In a potted instrument transformer, each end of the coil is joined to its lead at a small upright post of plastic. Design the metal terminal that stands in it. Measure from the top of the post.

The post has a round hole, 1.49 mm in diameter and 4.5 mm deep, and the terminal must hold in it by itself while the work is done. Two 1 mm copper wires are hooked round it together at 4.4 mm above the post and soldered. A stranded lead of 1.5 mm² is then laid against it at 7 mm and soldered from above. Neither may slip off the top before the solder sets.

Potting later covers everything up to 10 mm above the post, and at least 1 mm of it must lie over the metal. The current is 5 A, and may be 6 A continuously. Two go in each product, 100,000 a year.

A headed pin can do all of this, and cold heading makes all but its ribs from brass wire in one blow with almost no scrap. Brass solders well, and a coat of tin over about 2.5 µm of nickel keeps it so in storage. Without the nickel, zinc from the brass creeps through the tin and spoils it.

The shank is 1.5 mm, only 0.01 mm over the hole. A moulded hole can vary by 0.03 mm either way, so a plain shank could be 0.02 mm loose and fall out. The pin therefore has two opposite ribs, pinched up after heading from 1 to 3.5 mm above the tip and 1.6 mm across, which bite into the post. Even in the widest hole, of 1.52 mm, each bites 0.04 mm deep. Their ends slope, so that they press into the plastic and don't shave it. The shank's section of 1.77 mm² carries 6 A at 3.4 A/mm², much like the wires it joins.

The length is 13 mm: 4.5 mm in the post and 8.5 mm above it. That leaves 1.5 mm of potting over the top. The head, 2.4 mm across and 0.6 mm thick, starts 7.9 mm above the post, just over the lead, and stops wires and lead from slipping off.

Both ends have a chamfer of 0.2 mm. The lower one leads the pin into its hole.

CAD program (build123d, mm):

```python
"""Terminal. A headed pin that stands on its tip, at z = 0; the top of the post is at z = 4.5."""

from build123d import *

PLAY = 0.2
TERMINAL_D = 1.5
TERMINAL_L = 13
TERMINAL_HEAD_D, TERMINAL_HEAD_H = 2.4, 0.6
RIB_Z, RIB_L, RIB_W, RIB_SPAN = 1, 2.5, 0.3, 1.6  # two opposite ribs that bite into the post

with BuildPart() as terminal:
    Cylinder(TERMINAL_D / 2, TERMINAL_L, align=(Align.CENTER, Align.CENTER, Align.MIN))
    with Locations((0, 0, TERMINAL_L - TERMINAL_HEAD_H / 2)):
        Cylinder(TERMINAL_HEAD_D / 2, TERMINAL_HEAD_H)
    rims = terminal.edges().sort_by(Axis.Z)
    chamfer([rims[0], rims[-1]], PLAY)

    # Ribs, one bar through the shank; its ends slope down into the shank
    with BuildPart() as ribs:
        with Locations((0, 0, RIB_Z + RIB_L / 2)):
            Box(RIB_SPAN, RIB_W, RIB_L)
        chamfer(ribs.edges().filter_by(Axis.Y), PLAY / 2)

result = terminal.part
```
